- Upright front corner of a drone's cage, beside the camera and lamps.
- Coordinates in its plane: x outward from the aircraft's middle, z up from the cage's middle.
- Roof and floor meet this plane along z = ±(93.8 - 0.231x). Clamps sit on those lines at x = 102 and 124 above, and at x = 88 and 124 below.
- Each clamp grips a 3 mm plate whose edge is 3.5 mm from the line. Its key needs a 3.6 mm notch 2.8 mm from the line, 2.5 mm from the clamp's middle toward the other clamp. Its cable tie needs a 3 mm hole 9.25 mm from the line.
- A soft link to the airframe is bolted on with M2.5 at (124, -9.9).
- Camera and lamps fill the space inward of x = 100 from z = -19 to 35.
- A propeller turns behind the foot, at z = -36. Its blade tips pass 14.5 mm behind the plate at x = 103, and 18 mm behind the foot's inner end.
- An obstacle may push any corner rearward with 2.3 J. The plate must spring back.
- 200 a year, left and right.

Springing back rules out metal that yields, so the cheek is routed from 3 mm G10. Being flat, it serves left and right when turned over.

The camera leaves only the outer edge free, which gives a C: a post at x = 122 to 128, with a head above the lamps and a foot below them. The post is 6 mm wide and bears 6 × 3² / 6 × 340 = 3,060 N mm. Round the link's bolt it widens to 10 mm, to make up for the hole.

Head and foot are open frames with 4 mm webs, but 8 mm along the head's top edge, where the tie holes lie. The foot reaches further in, to x = 82.5, and has a diagonal, since its free toe has the longest lever on the post. Each tie hole has a gusset, so the tie does not pull on a bare web.

I estimate that the toe breaks at about 150 N and 2.5 J. That leaves little reserve, so it needs a knock test.

A knock must not push the foot into the propeller either. If the force rises evenly, the toe gives 2 × 2,500 / 150 = 33 mm before it breaks and 32 mm at 2.3 J. With the cage's front where the brief has it, the blades pass 18 mm behind the toe: 14 mm too little. So I ask the cage's designer to set the front 20 mm further forward, and the airframe's designer to move the link mounts with it. The blades then pass 38 mm behind the toe, and 34.5 mm behind the plate at x = 103.

Toward this front, roof and floor must slope at 13.8° instead of 15.5°. They then meet the cheek along the brief's lines, and its outline needs no change. The side panels' front halves must follow them, by up to 3.5 mm at top and bottom, and the cheek's clamps need an angle 1.7° smaller. The price is some light: the foot then stands in the lower part of the lamps' beam.

The model, in FreeCAD, has the cage's front in this place:

```python
"""Cheek. A post with a braced head and a square braced foot.
It is drawn lying flat: the brief's z is y here, and z runs through the plate's thickness from its middle."""

import math
import FreeCAD as App
import Part
from FreeCAD import Vector

M25_CLEAR = 2.9
CORNER_R = 1.2  # inside corners of routed plates
MID_Z = 98.4
END_Y = 174  # the cage's front, so far forward that a knocked toe stays clear of the propeller
PEAK = 136.5  # the four roof planes meet this far above the middle, the floor planes below it
SLOPE_X, SLOPE_Y = math.tan(math.radians(13)), math.tan(math.radians(13.8))  # toward the front, roof and floor keep the brief's lines
PANEL_T = 3  # upright panels: glass-epoxy as stiff as 2 of carbon
PANEL_WEB, TRUSS_WEB = 3, 4
EDGE_GAP = 3.5  # from the line where two plates would meet to their edges
POST_X, POST_Y = 124, 110
ROOF_X = 101
FLOOR_X = 87
CHEEK_POST, CHEEK_KNEE_Z, CHEEK_STAY_Z, CHEEK_FOOT_Z = 6, 143, 135, 76
KEY_NOTCH = 3.6
KEY_AT = 2.8
KEY_ASIDE = 2.5
TIE_HOLE = 3
TIE_AT = 9.25
LINK_SCREW_Z = 2.5
DECK_Z = 84  # top face
TRUSS_T = 4


def rounded(points, r):
    """A polygon with round corners; a point's third number is a radius of its own."""
    points = anticlockwise(points)
    arcs = []
    for i, (x, y, *own) in enumerate(points):
        radius = own[0] if own else r
        corner = Vector(x, y, 0)
        back = (Vector(*points[i - 1][:2]) - corner).normalize()
        ahead = (Vector(*points[(i + 1) % len(points)][:2]) - corner).normalize()
        angle = back.getAngle(ahead) / 2
        trim = radius / math.tan(angle)
        middle = corner + (back + ahead).normalize() * (radius / math.sin(angle) - radius)
        arcs.append((corner + back * trim, middle, corner + ahead * trim))
    edges = []
    for arc, following in pairs(arcs):
        edges += [Part.Arc(*arc).toShape(), Part.LineSegment(arc[2], following[0]).toShape()]
    return Part.Face(Part.Wire(edges))


def pairs(points):
    return zip(points, points[1:] + points[:1])


def anticlockwise(points):
    return points if sum(a[0] * b[1] - b[0] * a[1] for a, b in pairs(points)) > 0 else points[::-1]


def web_frame(corners, inset, r=CORNER_R, gussets=()):
    """The convex cell between web centre lines, set in by inset, with a gusset left at each tie hole in a corner."""
    cell = [Vector(*p) for p in anticlockwise(corners)]
    middle = sum(cell, Vector()) * (1 / len(cell))
    limits = [(a, Vector(a.y - b.y, b.x - a.x, 0).normalize(), inset) for a, b in pairs(cell)]
    for hole in [Vector(*p) for p in gussets]:
        corner = min(cell, key=lambda p: (p - hole).Length)
        if (corner - hole).Length < 1.5 * TIE_AT:
            limits.append((hole, (middle - corner).normalize(), TIE_HOLE + 0.2))
    for point, inward, margin in limits:
        kept = []
        for a, b in pairs(cell):
            da, db = [(p - point).dot(inward) - margin - r for p in (a, b)]
            if da > -1e-6:
                kept.append(a)
            if da * db < -1e-9:
                kept.append(a + (b - a) * (da / (da - db)))
        cell = kept
    return Part.Face(Part.makePolygon(cell + cell[:1])).makeOffset2D(r)


def discs(places, d):
    return [Part.makeCylinder(d / 2, PANEL_T, Vector(x, y, 0)) for x, y in places]


def rise(x, y):
    """Height of the roof above the cage's middle, and depth of the floor below it."""
    return PEAK - SLOPE_X * abs(x) - SLOPE_Y * abs(y)


def end_node(x, level, web=PANEL_WEB):
    return x, level * (rise(x, END_Y) - (EDGE_GAP + web / 2) * math.hypot(1, SLOPE_X))


def panel_tie(at, height, slope, level, inward=TIE_AT, uphill=0):
    """A tie hole of an upright panel, square to the sloping edge from its clamp."""
    drop, climb = inward / math.hypot(1, slope), uphill / math.hypot(1, slope)
    return at - math.copysign(1, at) * (drop * slope + climb), level * (height - drop + climb * slope)


def panel_notch(at, height, slope, level):
    """For a clamp's key, which lies toward the middle of the plate's edge."""
    return panel_tie(at, height, slope, level, KEY_AT, KEY_ASIDE if abs(at) in (POST_X, POST_Y) else -KEY_ASIDE)


LINK_Z = DECK_Z + TRUSS_T / 2
EYE_Z = LINK_Z + LINK_SCREW_Z - MID_Z

half = TRUSS_WEB / 2
inner, outer = POST_X - CHEEK_POST / 2 + 1, POST_X + CHEEK_POST / 2 + 1
post, head, foot = inner + half, ROOF_X - 2.5, FLOOR_X - 2.5
knee, stay, ankle = CHEEK_KNEE_Z - MID_Z, CHEEK_STAY_Z - MID_Z, CHEEK_FOOT_Z - MID_Z
toe = ankle - SLOPE_X * (post - foot)
clamps = [(x, rise(x, END_Y), SLOPE_X, level) for level, near in ((1, ROOF_X), (-1, FLOOR_X)) for x in (near + 1, POST_X)]
ties = [panel_tie(*at) for at in clamps]
thickness = Vector(0, 0, PANEL_T)

cheek = rounded([end_node(outer, 1, 0), end_node(head - half, 1, 0), (head - half, knee - half), (inner, stay - half),
                 (inner, EYE_Z + 9, 4), (inner - 2, EYE_Z + 4, 4), (inner - 2, ankle + half - 1), (foot - half, toe + half),
                 end_node(foot - half, -1, 0), end_node(outer, -1, 0), (outer, EYE_Z - 9, 4), (outer + 2, EYE_Z - 4, 4),
                 (outer + 2, EYE_Z + 4, 4), (outer, EYE_Z + 9, 4)], CORNER_R).extrude(thickness)
heel = end_node(post, -1, TRUSS_WEB)
for cell in ([end_node(post, 1, 12), end_node(head, 1, 12), (head, knee), (post, stay)],
             [(foot, toe), (post, ankle), heel], [(foot, toe), heel, end_node(foot, -1, TRUSS_WEB)]):
    cheek = cheek.cut(web_frame(cell, half, gussets=ties).extrude(thickness))
cheek = cheek.cut(discs(ties, TIE_HOLE)
                  + discs([panel_notch(*at) for at in clamps], KEY_NOTCH)
                  + discs([(POST_X, EYE_Z)], M25_CLEAR))

result = cheek.translated(Vector(0, 0, -PANEL_T / 2))
Part.show(result)
```
